Design the piece that hangs a spring balancer from the top of a 25 h6 column. With the datum at the middle of the column's end face, x forwards and z up, an M10 stud rises from the column for a clamping nut. The balancer's eye sits at x -75, z 0 on an M8 bolt along y; its lug and bushes are 15.5 mm wide together, and the lug reaches 12 mm ahead of the eye. The balancer's round housing, 178 mm across, is centred at x -119, z -91. Rope and balancer pull down with 160 N. A sheet cover, 60.6 mm wide inside, slides on from the front, so nothing may stand out at the sides; it is screwed on with M4 at y +30, x -43 and -25, z -4.5. Quantity: 150 a year.

160 N at 75 mm from the column is only 12 N m, so the shape follows the neighbours more than the load. I mill the head from 25 mm 6061-T6 plate, 60 mm wide with a round nose to suit the cover.

The column enters 17 mm into a 25.03 mm seat, and the 8 mm above it is clamped between column and nut. At the rear a 16 mm slot forms a fork for the lug, with a bevelled mouth so the lug and its bushes go in easily. The underside is hollowed to a 90.5 mm radius, which clears the housing by 1.5 mm and still leaves about 6.5 mm under the bolt hole and 3.5 mm under the bolt's sunk head.

The bolt threads into the far arm. Its head is sunk 8.5 mm, so the cover slides over it and can come off while the load hangs. The cover's two M4 threads are 8 mm deep. Two spare M5 threads are in the top.

The part in build123d (millimetres):

```python
"""Holder head. X = 0 is the centre of its round nose and Z = 0 its underside: the middle of the column's end face is at X 15, Z 17.

COLUMN_X, NOSE_X, HEAD_Z and the X and Z of hanger and balancer are places in the whole stand.
"""

import math
from build123d import *

PITCH = {3: 0.5, 4: 0.7, 5: 0.8, 6: 1.0, 8: 1.25, 10: 1.5}  # ISO 261 coarse
TAP_DRILL = {4: 3.3, 5: 4.2, 6: 5.0, 8: 6.8, 10: 8.5}
CLEARANCE = {4: 4.5, 5: 5.5, 6: 6.6, 8: 9.0, 10: 11.0}  # ISO 273 medium
DRILL_ANGLE = 140
DRILL_PAST = 3  # pitches of drilled hole under a blind thread
EDGE = 0.5  # lead-in of seats, break of edges
COLUMN_PITCH = 150
COLUMN_X = COLUMN_PITCH / 2
COLUMN_SEAT = 25.03  # slip fit on the columns
NOSE_X, NOSE_R = 60, 30
HOLDER_COLUMN = COLUMN_X - NOSE_X
HEAD_Z, HEAD_T, HEAD_REAR = 981, 25, -78
HEAD_SEAT = 17
LUG_SLOT, LUG_SLOT_END, SLOT_R, SLOT_LEAD = 16, -46, 5, 1
HANGER_X, HANGER_Z = 0, 998
HANGER_HOLE = 8.2
HANGER_SINK_D, HANGER_SINK = 14, 8.5  # the bolt's head lies under the shell, which slides on and off over it
SADDLE_R = 90.5  # clears the balancer's housing
SPARE_X, SPARE_Y, SPARE_THREAD = -48, 18, 10  # two M5 for accessories
SHELL_SCREW_X = (-28, -10)
SHELL_THREAD = 8
BALANCER_X = -44
BALANCER_Z = 907
DOWN = (Align.CENTER, Align.CENTER, Align.MAX)
NEAR = (90, 0, 0)
FAR = (-90, 0, 0)
BELOW = (180, 0, 0)


def drill_point(d):
    return d / 2 / math.tan(math.radians(DRILL_ANGLE / 2))


def plain_hole(d, depth):
    """A flat-ended hole under the current locations."""
    Cylinder(d / 2, depth, align=DOWN, mode=Mode.SUBTRACT)


def drilled_hole(d, depth):
    """A blind hole that ends in the drill's point."""
    plain_hole(d, depth)
    with Locations((0, 0, -depth)):
        Cone(0, d / 2, drill_point(d), align=DOWN, mode=Mode.SUBTRACT)


def tapped_hole(size, depth):
    """A blind thread, drawn at its major diameter, with the core hole under it."""
    plain_hole(size, depth)
    drilled_hole(TAP_DRILL[size], depth + DRILL_PAST * PITCH[size])


def lead_in(d, size=EDGE):
    Cone(d / 2, d / 2 + size, size, align=DOWN, mode=Mode.SUBTRACT)


def nose_plan(rear, radius):
    """A half round at X = 0, and straight sides back to rear."""
    with BuildSketch() as plan:
        with BuildLine():
            Polyline((0, radius), (rear, radius), (rear, -radius), (0, -radius))
            ThreePointArc((0, -radius), (radius, 0), (0, radius))
        make_face()
    return plan.sketch


SHELL_HEAD_Z = HEAD_Z + HEAD_T / 2

with BuildPart() as head:
    extrude(nose_plan(HEAD_REAR, NOSE_R), HEAD_T, dir=(0, 0, 1))
    with BuildSketch():
        with Locations((LUG_SLOT_END, 0)):
            RectangleRounded(2 * NOSE_R, LUG_SLOT, SLOT_R, align=(Align.MAX, Align.CENTER))
        with Locations((HEAD_REAR, 0)):  # lead-in for the lug and its bushes
            RegularPolygon(LUG_SLOT / 2 + SLOT_LEAD, 4)
    extrude(amount=HEAD_T, mode=Mode.SUBTRACT)
    with Locations((BALANCER_X - NOSE_X, 0, BALANCER_Z - HEAD_Z)):
        Cylinder(SADDLE_R, 2 * NOSE_R, rotation=NEAR, mode=Mode.SUBTRACT)
    with Locations(Location((HOLDER_COLUMN, 0, 0), BELOW)):
        plain_hole(COLUMN_SEAT, HEAD_SEAT)
        lead_in(COLUMN_SEAT)
        plain_hole(CLEARANCE[10], HEAD_T)
    with Locations(Location((HANGER_X - NOSE_X, -NOSE_R, HANGER_Z - HEAD_Z), NEAR)):
        plain_hole(HANGER_SINK_D, HANGER_SINK)
        plain_hole(HANGER_HOLE, NOSE_R)
        plain_hole(8, 2 * NOSE_R)
    with Locations((SPARE_X, 0, HEAD_T)):
        with GridLocations(0, 2 * SPARE_Y, 1, 2):
            tapped_hole(5, SPARE_THREAD)
    with Locations(*[Location((x, NOSE_R, SHELL_HEAD_Z - HEAD_Z), FAR) for x in SHELL_SCREW_X]):
        tapped_hole(4, SHELL_THREAD)

result = head.part
```
